- Job: the leading end's outer panel on a delivery robot's cabinet, with display and sensors behind it.
- Datum: floor, centreline, and the end's outer face.
- Body 430 mm wide, corners cut 25 mm at 45 degrees. Above 912 mm the end leans inward 1:3, up to a cover at about 1,080.
- Door and side panel edges lie 84.5 mm back from the end face and need a 5 mm joint.
- Frame, welded, true to ±1.5 mm: two upright pegs, 7 mm, at ±120 across, 18 mm in, 246 up; two M4 threads at ±140, 1,022 up.
- Display with a face of 155 x 87 mm, on a case of 166 x 102 mm behind the panel, centred, 999 up.
- Panes of 90 x 25 mm, stuck on outside: one upright, 620 up; two level, ±136 across, 700 up.
- Light bar lead at 870 up. Warm air must escape.
- Knocks from beds; gloss white; wiped daily.
- 200 a year.

This panel wraps round two corners and leans back at the top, so its shape has ten flat faces, besides two lips. At 200 a year a pressing tool does not pay. Laser-cut sheet, bent and welded, needs none. I use 2 mm aluminium 5052: it bends tightly, and welds that are ground flush vanish under paint. Only the mitres at the knee, where corner and side faces change slope, need that work.

The side faces run 79.5 mm back, which leaves the 5 mm joint to the door. A 28 mm lip at the foot and an 18 mm lip at the top stiffen the free edges.

The foot lip drops over the pegs with 7.6 mm holes. The upper screws sit in slots with 1.5 mm of play each way along the slope, which takes up the frame's error in height. Across, the screws have 0.25 mm of play and the pegs 0.3 mm. For the other 0.95 mm the panel tilts with the frame, and one end of its foot lip then stands up to 0.5 mm off.

Behind each pane is a slot of 82 x 18 mm, so 3.5 to 4 mm of metal remains for glue all round. Six slots of 16 x 4 mm in each side face let air out.

The part in FreeCAD (millimetres):

```python
"""Outer panel of the leading end, here called the console end. Its facets and sides are mitred at the knee; the mitres are welded and ground flush.
The origin is on the floor in the robot's middle, with z up; the end's outer face lies at y = 395."""

import math
import FreeCAD as App
import Part
from FreeCAD import Vector

HALF_W, HALF_L, FACET = 215, 395, 25
PAN_Z = 246
KNEE_Z, LEAN = 912, 1 / 3  # above the knee the console end leans in
SKIN_T = 2
SKIN_R = 3
SKIN_LIP = 28
JAMB_GAP = 5
REAR_TOP_Z = 1082
VENT_Y, VENT_Z, VENT_PITCH, VENTS, VENT = 344, 780, 9, 6, (16, 4)
CAMERA_WINDOW = (90, 25)
BLUE_BAR_Z = 870
LEAD_CAMERA_Z = 620
LOOK_AHEAD_Z = 700
SKIN_SCREW_PLAY = 1.5  # each way in the slots by which the end skins hang on the welded frame
SCREEN = (156, 88)
SCREEN_UP = 92
SONAR_X = 136
DOOR_Y = -20
DOOR_W = 330.5
HEAD_Z = 1075
CLEAR = {4: 4.5}
SOCKET = "ISO4762"
HEADS = {SOCKET: {4: (7, 4, 3)}}  # diameter, height, key
UP = Vector(0, 0, 1)
EAST = Vector(1, 0, 0)
WEST = Vector(-1, 0, 0)
NORTH = Vector(0, 1, 0)
SIDES = (-1, 1)


def facing(point, way, x_dir):
    """A place at point whose z axis points that way."""
    return App.Placement(Vector(*point), App.Rotation(x_dir, way.cross(x_dir), way, "ZXY"))


def holes(places, d, depth):
    """Round cutters that reach that depth each way from their places."""
    tool = Part.makeCylinder(d / 2, 2 * depth, Vector(0, 0, -depth))
    return [tool.transformed(place.toMatrix()) for place in places]


def slots(places, length, d, depth):
    """Slot cutters, long along the places' x axes, that reach that depth each way."""
    c, r = (length - d) / 2, d / 2
    outline = Part.Wire([
        Part.LineSegment(Vector(-c, -r, -depth), Vector(c, -r, -depth)).toShape(),
        Part.Arc(Vector(c, -r, -depth), Vector(c + r, 0, -depth), Vector(c, r, -depth)).toShape(),
        Part.LineSegment(Vector(c, r, -depth), Vector(-c, r, -depth)).toShape(),
        Part.Arc(Vector(-c, r, -depth), Vector(-c - r, 0, -depth), Vector(-c, -r, -depth)).toShape(),
    ])
    tool = Part.Face(outline).extrude(Vector(0, 0, 2 * depth))
    return [tool.transformed(place.toMatrix()) for place in places]


def polygon(points):
    return Part.Face(Part.makePolygon([*points, points[0]]))


def folded(faces, t, r):
    """Bent sheet from the sharp outlines of its faces. The metal lies behind the first face, whose corners run anticlockwise.
    Each later face is bent from the first one with which it shares an edge; other shared edges are open seams."""
    relief = 0.5
    rings = [[Vector(p) for p in face] for face in faces]
    sides = lambda ring: list(zip(ring, ring[1:] + ring[:1]))
    normal = lambda ring: sum((a.cross(b) for a, b in sides(ring)), Vector()).normalize()

    def shared(one, other):
        for i, (a, b) in enumerate(sides(one)):
            way = (b - a).normalize()
            for j, ends in enumerate(sides(other)):
                low, high = sorted((p - a).dot(way) for p in ends)
                if all((p - a).cross(way).Length < 1e-4 for p in ends) and min(high, (b - a).Length) - max(low, 0) > 1:
                    yield i, j, (ends[1] - ends[0]).dot(way) > 0

    setback, bends = {}, []
    for k in range(1, len(rings)):
        parent = None
        for j in range(k):
            if parent is None and any(same for _, _, same in shared(rings[j], rings[k])):
                rings[k].reverse()
            for i, m, _ in shared(rings[j], rings[k]):
                a, b = sides(rings[j])[i]
                angle = normal(rings[j]).getAngle(normal(rings[k]))
                slope = math.tan(angle / 2)
                if parent is None:
                    parent, outward = j, normal(rings[j]).cross(normal(rings[k])).dot(b - a) > 0
                    setback[j, i] = setback[k, m] = (r + t * outward) * slope
                    bends.append((j, i, k, m, math.degrees(angle), outward))
                else:
                    setback[j, i] = setback[k, m] = t * slope + 0.15

    flats, solids = [], []
    for k, ring in enumerate(rings):
        n = normal(ring)
        lines = [(a + n.cross((b - a).normalize()) * setback.get((k, i), 0), (b - a).normalize()) for i, (a, b) in enumerate(sides(ring))]
        flats.append([p + u * ((q - p).cross(v).dot(n) / u.cross(v).dot(n)) for (p, u), (q, v) in zip(lines[-1:] + lines, lines)])
        solids.append(polygon(flats[k]).extrude(n * -t))
    bent = {(j, i) for j, i, *_ in bends} | {(k, m) for _, _, k, m, *_ in bends}
    for j, i, k, m, angle, outward in bends:
        (a, b), (d, c), n = sides(flats[j])[i], sides(flats[k])[m], normal(rings[j])
        way = (b - a).normalize()
        eased = lambda face, edge: relief * ((face, edge % len(flats[face])) in bent)
        start = a + way * max(eased(j, i - 1), (c - a).dot(way) + eased(k, m + 1))
        end = a + way * min((b - a).Length - eased(j, i + 1), (d - a).dot(way) - eased(k, m - 1))
        centre, axis = (a - n * (r + t), way) if outward else (a + n * r, way * -1)
        solids.append(polygon([start, end, end - n * t, start - n * t]).revolve(centre, axis, angle))
    return solids[0].fuse(solids[1:]).removeSplitter()


def wall(a, b, z0, z1):
    """An upright face over the line from a to b."""
    return [(*a[:2], z0), (*b[:2], z0), (*b[:2], z1), (*a[:2], z1)]


def flange(a, b, way, start=0, end=0):
    """A face that reaches the given way from the edge a-b, and stays short of its ends by start and end."""
    a, b = Vector(*a), Vector(*b)
    along = (b - a).normalize()
    a, b = a + along * start, b - along * end
    return [a, b, b + Vector(*way), a + Vector(*way)]


def leaning(y, z):
    """Where a line of the console end that stands at y below the knee lies at height z."""
    return y - LEAN * max(z - KNEE_Z, 0)


def pair(half, middle=0):
    return (middle - half, middle + half)


JAMB_REAR = pair(DOOR_W + JAMB_GAP, DOOR_Y)[1]
LEANING = facing((0, HALF_L, KNEE_Z), Vector(0, 1, LEAN).normalize(), WEST)
LEAD_WINDOW = facing((0, HALF_L, LEAD_CAMERA_Z), NORTH, UP)
LOOK_AHEAD_WINDOWS = [facing((x, HALF_L, LOOK_AHEAD_Z), NORTH, EAST) for x in pair(SONAR_X)]
BLUE_BAR_PLACE = facing((0, HALF_L, BLUE_BAR_Z), NORTH, EAST)
SCREEN_PLACE = LEANING * App.Placement(Vector(0, SCREEN_UP, 0), App.Rotation())
SKIN_PEGS = [App.Placement(Vector(x, HALF_L - 18, PAN_Z), App.Rotation()) for x in pair(120)]
REAR_SKIN_SCREWS = [LEANING * App.Placement(Vector(u, 116, 0), App.Rotation(UP, 90)) for u in pair(140)]

x, y, low = HALF_W - FACET, HALF_L - FACET, PAN_Z + 0.5
panel = wall((x, HALF_L), (-x, HALF_L), PAN_Z, KNEE_Z)
at = lambda x, y, z: (x, leaning(y, z), z)
faces = [panel, [at(x, HALF_L, KNEE_Z), at(-x, HALF_L, KNEE_Z), at(-x, HALF_L, REAR_TOP_Z), at(x, HALF_L, REAR_TOP_Z)]]
for s in SIDES:
    faces += [wall((s * x, HALF_L), (s * HALF_W, y), low, KNEE_Z),
              [at(s * x, HALF_L, KNEE_Z), at(s * HALF_W, y, KNEE_Z), at(s * HALF_W, y, REAR_TOP_Z), at(s * x, HALF_L, REAR_TOP_Z)],
              [at(s * HALF_W, y, KNEE_Z), at(s * HALF_W, JAMB_REAR, KNEE_Z), at(s * HALF_W, JAMB_REAR, HEAD_Z + 2), at(s * HALF_W, y, REAR_TOP_Z)],
              wall((s * HALF_W, y), (s * HALF_W, JAMB_REAR), low, KNEE_Z)]
skin = folded([*faces, flange(*panel[:2], (0, -SKIN_LIP, 0), 4, 4), flange(*faces[1][2:], (0, -18, 0), 4, 4)], SKIN_T, SKIN_R)

vents = [facing((s * HALF_W, VENT_Y, VENT_Z + (i - (VENTS - 1) / 2) * VENT_PITCH), EAST, NORTH) for s in SIDES for i in range(VENTS)]
cuts = slots(vents, *VENT, 3)
cuts += holes(SKIN_PEGS, HEADS[SOCKET][4][0] + 0.6, 3)
cuts += slots(REAR_SKIN_SCREWS, 2 * SKIN_SCREW_PLAY + CLEAR[4], CLEAR[4], 3)
cuts += holes([BLUE_BAR_PLACE], 8, 3)
cuts += slots([LEAD_WINDOW, *LOOK_AHEAD_WINDOWS], CAMERA_WINDOW[0] - 8, CAMERA_WINDOW[1] - 7, 3)
screen = Part.makeBox(*SCREEN, 6, Vector(-SCREEN[0] / 2, -SCREEN[1] / 2, -3))
screen = screen.makeFillet(3, [e for e in screen.Edges if abs(e.CenterOfMass.z) < 0.01])
cuts.append(screen.transformed(SCREEN_PLACE.toMatrix()))

result = skin.cut(cuts)
Part.show(result)
```
